An upright electric pump unit of about 75 kg needs a shelf in the motor bay of a truck. The unit stands on three rubber mounts, 40 mm across with M8 threads, spaced evenly on a 290 mm circle about x = 395, y = -420, one of them straight towards the drive end. The pump hangs below the motor, reaches 66 mm from that axis and must pass down through the shelf with its motor already fitted. The mounts stand at z = 412. To weld to, there are a bulkhead face at x = 545 and a side wall face at y = -587; a gusset's face at y = -235 limits the width. x is from the drive end, y from the centre line, z from the floor. 300 a year.

The load is small, 250 N on each mount plus driving shocks, but the shelf is held on only two sides and must not drum. A 12 mm plate of S355 is stiff enough without ribs. It is laser-cut and welded to the bulkhead and the wall along with the rest of the frame.

A 190 mm hole lets the pump down with 29 mm to spare all round, so the unit can be built on the bench and lowered in. The three mount holes are 9 mm, for M8 screws from below. The rear edge is at x = 215, which leaves 15 mm of plate outside the rearmost mount. The free corner between that edge and the gusset is cut off at a slant, since no mount stands there. A slot of 27 x 170 mm runs beside the bulkhead.

CAD program (build123d, mm):

```python
"""Pump shelf."""

import math
from build123d import *

BULKHEAD_X = 545
WALL_Y = 587
GUSSET_Y, GUSSET_T = 215, 20
PUMP_AT = (395, -420)
PUMP_SHELF_Z = 400
PUMP_T = 12
MOUNT_PCD = 290
CLEAR = {3: 3.4, 4: 4.5, 5: 5.5, 6: 6.6, 8: 9, 10: 11, 12: 13.5, 16: 17.5, 20: 22}  # ISO 273 medium
CUT = Mode.SUBTRACT


def circle_of(pcd, count, start=0, centre=(0, 0)):
    turns = [math.radians(start + 360 * k / count) for k in range(count)]
    return [(centre[0] + pcd / 2 * math.cos(a), centre[1] + pcd / 2 * math.sin(a)) for a in turns]


def figure(corners):
    """A face through corners (u, v) or (u, v, radius)."""
    face = Face(Wire.make_polygon([c[:2] for c in corners]))
    for c in corners:
        if len(c) == 3 and c[2]:
            face = face.fillet_2d(c[2], [min(face.vertices(), key=lambda v: (Vector(v) - Vector(c[:2])).length)])
    return face if face.normal_at().Z > 0 else -face


def outline(*corners, mode=Mode.ADD):
    add(figure(corners), mode=mode)


def span(u0, u1, v0, v1, r=0, mode=Mode.ADD):
    outline((u0, v0, r), (u1, v0, r), (u1, v1, r), (u0, v1, r), mode=mode)


def disc(d, *at, mode=Mode.ADD):
    with Locations(*at):
        Circle(d / 2, mode=mode)


def holes(d, *at):
    disc(d, *at, mode=CUT)


MOUNTS = circle_of(MOUNT_PCD, 3, 60, PUMP_AT)

with BuildPart() as plate:
    with BuildSketch(Plane.XY.offset(PUMP_SHELF_Z)):
        outline((BULKHEAD_X, -WALL_Y), (BULKHEAD_X, -GUSSET_Y - GUSSET_T), (330, -GUSSET_Y - GUSSET_T), (215, -380, 40), (215, -WALL_Y))
        holes(190, PUMP_AT)
        holes(CLEAR[8], *MOUNTS)
        span(505, 532, -500, -330, 13, mode=CUT)
    extrude(amount=PUMP_T)

result = plate.part
```
